This part ends a robot's forearm rod at the elbow and turns there on two bearings of 17 × 26 × 5 mm, side by side and centred on the rod's axis. With the elbow axis as datum, a carbon tube of 20 mm outside and 16 mm bore starts 110 mm along, its far end perhaps already closed, and a 3 mm brace sheet lies 12 mm above the tube's axis from 67 mm on, with 5.5 mm holes at 74 and 98 mm. Seen from the elbow along the tube, with the brace on top, the elbow block's face is 16 mm to the right of the rod's axis, and a 22 mm spacer with a 23.4 mm rim, 1.9 mm thick, must stay captive on that side; the pull is up to 1,000 N, and 80 are needed a year.

Pull is modest, so the bearings set the size. I mill the fitting from 7075, 24 mm wide, with a 32 mm eye that leaves 2.4 mm of wall outside the ring groove.

Both bearings go into one bore from the open side, between a lip and a spiral ring. The lip has a 24 mm recess and a 22.6 mm hole: the spacer's body passes, and its rim is trapped once the bearings are in. The lip faces the elbow block with a 4 mm gap.

The top is cut down to 12 mm from 66 mm on as the brace's seat, with two M5 threads 13 mm deep. A pocket 18 mm deep between eye and seat takes out weight.

A turned plug of 15.7 × 40 mm is bonded into the tube; 1,000 N puts 0.5 MPa on the glue. As the tube's far end may be closed, a 6 mm bore and a 3 mm side hole let the air out, and the brace then covers the hole.

The part in CadQuery (millimetres):

```python
"""Crank fitting: the upper fitting below, mirrored. x runs along the tube from the elbow axis, y toward the brace, z toward the elbow block."""

import cadquery as cq

FOREARM = 1000
PITCH = {5: 0.8, 6: 1, 8: 1.25, 10: 1.5, 12: 1.75, 16: 2}
CORE = {5: 4.2, 6: 5, 8: 6.8, 10: 8.5, 12: 10.2, 16: 14}
RUN_OUT = 2  # pitches of core hole under a blind thread
LEAD = 0.5  # lead-in chamfer
BOND = 0.3
ROD_BEARING = (10, 19, 5, 12.9)
ELBOW_BEARING, ELBOW_CLIP, ELBOW_LIP = (17, 26, 5, 19.9), (27.2, 22.8, 1.2, 1.3), (24, 2.5, 22.6)  # 6803
PAIR = ROD_BEARING[2]  # half the width of a pair of bearings
ROD_BORE = 16
PLUG_L = 40
FITTING, FITTING_L, FITTING_SCREW_X, FITTING_THREAD = 24, 110, (74, 98), 13
UPPER_EYE_R, UPPER_POCKET, UPPER_POCKET_X = 16, (34, 16, 18), 40
PLUG_VENT, PLUG_VENT_X, PLUG_VENT_D = (6, 46), 106, 3  # along the plug (across, deep), and out to the brace's seat
BRACE_TIP = 433
BRACE_SEAT = FOREARM // 2 - BRACE_TIP - 1  # where it begins on a fitting
POCKET_R = 5


def bearing_bore(face, bearing, clip, lip):
    """A bore along z for a pair of bearings that lie between a lip and a circlip."""
    radius = bearing[1] / 2
    return (
        cq.Workplane("XZ")
        .polyline([
            (0, -face),
            (lip[2] / 2, -face),
            (lip[2] / 2, -PAIR - lip[1]),
            (lip[0] / 2, -PAIR - lip[1]),
            (lip[0] / 2, -PAIR),
            (radius, -PAIR),
            (radius, PAIR),
            (clip[0] / 2, PAIR),
            (clip[0] / 2, PAIR + clip[3]),
            (radius, PAIR + clip[3]),
            (radius, face - LEAD),
            (radius + LEAD, face),
            (0, face),
        ])
        .close()
        .revolve(360, (0, 0, 0), (0, 1, 0))
    )


def bonded_plug(x):
    """The spigot that is bonded into a carbon rod, from x on."""
    radius = (ROD_BORE - BOND) / 2
    return cq.Workplane("YZ", origin=(x, 0, 0)).circle(radius).extrude(PLUG_L).faces(">X").chamfer(LEAD)


def upper_pocket():
    length, width, depth = UPPER_POCKET
    return (
        cq.Workplane("XZ", origin=(UPPER_POCKET_X, UPPER_EYE_R, 0))
        .rect(length, width)
        .extrude(depth)
        .edges("|Y")
        .fillet(POCKET_R)
    )


def make_upper_fitting():
    """The other hand, before it is mirrored: its lip, with the spacer, faces -z."""
    brace_side = cq.Workplane("ZX", origin=(0, FITTING / 2, 0))
    plug_end = cq.Workplane("YZ", origin=(FITTING_L + PLUG_L, 0, 0))

    body = (
        cq.Workplane("XY")
        .moveTo(0, -UPPER_EYE_R)
        .lineTo(FITTING_L, -UPPER_EYE_R)
        .lineTo(FITTING_L, FITTING / 2)
        .lineTo(BRACE_SEAT, FITTING / 2)  # the brace's seat
        .lineTo(BRACE_SEAT, UPPER_EYE_R)
        .lineTo(0, UPPER_EYE_R)
        .threePointArc((-UPPER_EYE_R, 0), (0, -UPPER_EYE_R))
        .close()
        .extrude(FITTING / 2, both=True)
        .cut(upper_pocket())
        .union(bonded_plug(FITTING_L))
        .cut(bearing_bore(FITTING / 2, ELBOW_BEARING, ELBOW_CLIP, ELBOW_LIP))
    )

    # Lets the air out of the rod while it is bonded; the brace then covers it.
    body = body.copyWorkplane(plug_end).pushPoints([(0, 0)]).hole(*PLUG_VENT)
    body = body.copyWorkplane(brace_side).pushPoints([(0, PLUG_VENT_X)]).hole(PLUG_VENT_D, FITTING / 2)

    # Blind threads for the brace, with their core holes
    return (
        body.copyWorkplane(brace_side)
        .pushPoints([(0, x) for x in FITTING_SCREW_X])
        .cboreHole(CORE[5], 5, FITTING_THREAD, depth=FITTING_THREAD + RUN_OUT * PITCH[5])
    )


result = make_upper_fitting().mirror("XY")
```
